The barrel of a sprung burette clamp needs a removable end that guides the plunger and stops it. The barrel ends in a male M13 x 1 spigot, 4.5 mm long from its end face (the datum) back to a shoulder, with a bore of 9.9 mm. A 6 mm plastic stem slides through. An 8.5 mm sleeve on the stem rests against the inside with 4.3 N, and if the user lets the plunger go it may strike with an estimated 500 N. Sideways the stem presses with up to 6 N. At full travel the plunger's jaw comes back to 4.5 mm in front of the datum. The part is taken off by hand for cleaning, and meets acid drips and steam at 121 °C. Make 30,000 a year.

The blow decides the thickness: the roof is 3 mm, which leaves 1.5 mm to the withdrawn jaw. Shear round the sleeve is 500/(π × 8.5 × 3) = 6 MPa. Bending is worse; I estimate 28 MPa, with local peaks near 40 against a yield of 33, so this needs a test, and the plunger should be eased forward.

The part is moulded in polypropylene on an unscrewing core and suits both drips and steam. It is 16.4 mm across and 6.8 long, with 3.8 mm of thread, so the roof lands on the spigot while the skirt is still 0.7 mm from the shoulder. The hole is 6.2 mm, a running fit for the stem. Eight round ribs, 0.6 mm proud, let fingers turn it.

The part in CadQuery (millimetres):

```python
"""Cap, standing on its open end at z = 0; the spigot's end face (the datum) meets the roof's underside at z = 3.8."""

import cadquery as cq

BORE_DRAFT = 0.6
PLAY = 0.2  # of the running fits
SPIGOT_THREAD = 13
CAP_D, CAP_L = 16.4, 6.8
CAP_ROOF = 3  # it stops the plunger when that is let go
CAP_RIBS, CAP_RIB_W, CAP_RIB_OUT, CAP_RIB_L = 8, 1.5, 0.6, 4.6
STEM_D = 6

d = CAP_D
height = CAP_L
roof = CAP_ROOF
thread = SPIGOT_THREAD
hole = STEM_D + PLAY
edge = 0.8
ribs = CAP_RIBS
rib_w = CAP_RIB_W
rib_out = CAP_RIB_OUT
rib_l = CAP_RIB_L

rib = (
    cq.Workplane("XY")
    .center(d / 2 + rib_out - 0.75 * rib_w, 0)
    .slot2D(1.5 * rib_w, rib_w)
    .extrude(rib_l, taper=BORE_DRAFT)
    .faces(">Z")
    .edges()
    .fillet(rib_w / 4)
)

cup = (
    cq.Workplane("XY")
    .circle(d / 2)
    .extrude(height, taper=BORE_DRAFT)
    .faces(">Z")
    .edges()
    .fillet(edge)
)
for i in range(ribs):
    cup = cup.union(rib.rotate((0, 0, 0), (0, 0, 1), i * 360 / ribs))

bore = (
    cq.Workplane("XY")
    .circle(thread / 2)
    .extrude(height - roof)
    .faces(">Z")
    .edges()
    .fillet(roof / 4)
)
stem_hole = cq.Workplane("XY").circle(hole / 2).extrude(height)

result = cup.cut(bore).cut(stem_hole)
```
